The lid of our worm gearbox holds the output shaft's upper bearing and carries the wire feeder. Datum: output shaft axis, and the housing's top face as height 0.

The bearing is a 6004 (42 × 12 mm), standing on the wheel's hub from −12 to 0. Above it goes a 20 × 35 × 7 mm lip seal. The wheel's rim, 83 mm across, reaches up to −15. Sideways bearing load is 3.9 kN, from a 2.1 kN roller pinch higher up the shaft.

The lid lies between housing walls at y −55 and 51; the housing's sides are at x −83 and 51. Housing threads are M5 at x −73 and 41, y −46 and 42, with 5 mm dowels at (−73, −28) and (−73, 24). The feeder sits on a flat insulating sheet at height 10, with M6 screws at (−30, ±37), (1, −39) and (42, 30), and 12 mm dowels entering 6 mm at (−34, 0) and (28, −24). Build rate is 50 a year.

What matters here is the bearing's position against the housing's dowels, since it sets the worm mesh. I mill the lid from 6061 plate and cut the bearing seat and dowel holes in one set-up.

The plate is 10 mm thick. The bearing has to hang below it, so a boss of 54 mm reaches down 12 mm. That leaves 6 mm of wall round the 42 mm seat to take 3.9 kN, and 3 mm of air above the wheel's rim. The seal's seat follows above the bearing, and 2 mm of metal with a 22 mm hole stays over it as a stop.

The M5 heads are sunk 5.5 mm, so the feeder's sheet lies flat. The feeder's M6 threads run through the full 10 mm. Its dowel holes are 6 mm deep; if one dowel took the whole pinch, the pressure would be 2,100 / (12 × 6) = 29 MPa.

CAD program (CadQuery, mm):

```python
"""Gear cover.

x counts from the housing's middle, y from its front face, z from 22 mm below its top face.
The output shaft's axis is at x 16, y 72.
"""

import cadquery as cq

LEAD_IN = 0.5
CLEARANCE = {3: 3.4, 4: 4.5, 5: 5.5, 6: 6.6, 8: 9, 10: 11, 12: 13.5}
COUNTERBORE = {3: 6.5, 4: 8, 5: 10, 6: 11, 8: 15}
BEARING = {708: (8, 22, 7), 6002: (15, 32, 9), 6004: (20, 42, 12), 6200: (10, 30, 9), 6201: (12, 32, 10)}  # 708: angular contact
SEAT = {number: round(outer + 0.01, 2) for number, (_, outer, _) in BEARING.items()}  # H7: the outer rings slide in
SEAL = (20, 35, 7)
DOWEL_D = 5
DOWEL_SLIP_D = DOWEL_D + 0.03  # an oversize reamer, for the piece that slips on to the dowels
DOWEL_LEAD = 0.3
GEAR_W = 134
GEAR_L = 137
GEAR_TOP = 22
GEAR_FRONT_T = 17
GEAR_REAR_T = 14
GEAR_COVER_T = 10
SPUR_MODULE = 0.8
PINION_TEETH = 20
SPUR_TEETH = 60
WORM_CENTRES = 48
WORM_X = -SPUR_MODULE * (PINION_TEETH + SPUR_TEETH) / 2
OUTPUT_X, OUTPUT_Y = WORM_X + WORM_CENTRES, 72
GEAR_COVER_SCREWS = [(x, y) for x in (-57, 57) for y in (26, 114)]
GEAR_COVER_DOWELS = [(-57, 44), (-57, 96)]
DECK = GEAR_TOP + GEAR_COVER_T
FEED_SCREWS = [(-30, -37), (-30, 37), (1, -39), (42, 30)]
FEED_SCREW_D = 6
FEED_DOWELS = [(-34, 0), (28, -24)]
FEED_DOWEL_D = 12
FEED_DOWEL_SEAT = 6

boss = GEAR_TOP - BEARING[6004][2]
front, rear = GEAR_FRONT_T + 0.5, GEAR_L - GEAR_REAR_T - 0.5

# Plate, with the dowel holes drilled from below (y is mirrored on the underside)
part = (
    cq.Workplane("XY", origin=(0, (front + rear) / 2, GEAR_TOP))
    .rect(GEAR_W - 2, rear - front)
    .extrude(GEAR_COVER_T)
    .edges("|Z")
    .fillet(3)
    .faces("<Z")
    .workplane(origin=(0, 0, GEAR_TOP))
    .pushPoints([(x, -y) for x, y in GEAR_COVER_DOWELS])
    .cskHole(DOWEL_SLIP_D, DOWEL_SLIP_D + 2 * DOWEL_LEAD, 90)
)

# Boss for the output bearing and its seal
part = part.union(
    cq.Workplane("XY", origin=(OUTPUT_X, OUTPUT_Y, boss)).circle(27).extrude(GEAR_TOP - boss)
)
part = (
    part.faces("<Z")
    .workplane(origin=(OUTPUT_X, OUTPUT_Y, boss))
    .cboreHole(SEAL[0] + 2, SEAL[1], GEAR_TOP - boss + SEAL[2] + 1)
    .faces("<Z")
    .workplane(origin=(OUTPUT_X, OUTPUT_Y, boss))
    .hole(SEAT[6004], GEAR_TOP - boss)
    .faces("<Z")
    .edges(cq.selectors.RadiusNthSelector(0))
    .chamfer(LEAD_IN)
)

# Cover screws
part = (
    part.faces(">Z")
    .workplane(origin=(0, 0, DECK))
    .pushPoints(GEAR_COVER_SCREWS)
    .cboreHole(CLEARANCE[5], COUNTERBORE[5], 5.5)
)

# Feed screws and dowels, placed from the output shaft
part = (
    part.faces(">Z")
    .workplane(origin=(OUTPUT_X, OUTPUT_Y, DECK))
    .pushPoints(FEED_SCREWS)
    .hole(FEED_SCREW_D)
    .faces(">Z")
    .workplane(origin=(OUTPUT_X, OUTPUT_Y, DECK))
    .pushPoints(FEED_DOWELS)
    .circle(FEED_DOWEL_D / 2)
    .cutBlind(-FEED_DOWEL_SEAT)
    .faces(">Z")
    .edges("%CIRCLE")
    .filter(lambda e: abs(e.radius() - FEED_DOWEL_D / 2) < 0.01)
    .chamfer(LEAD_IN)
)

result = part
```
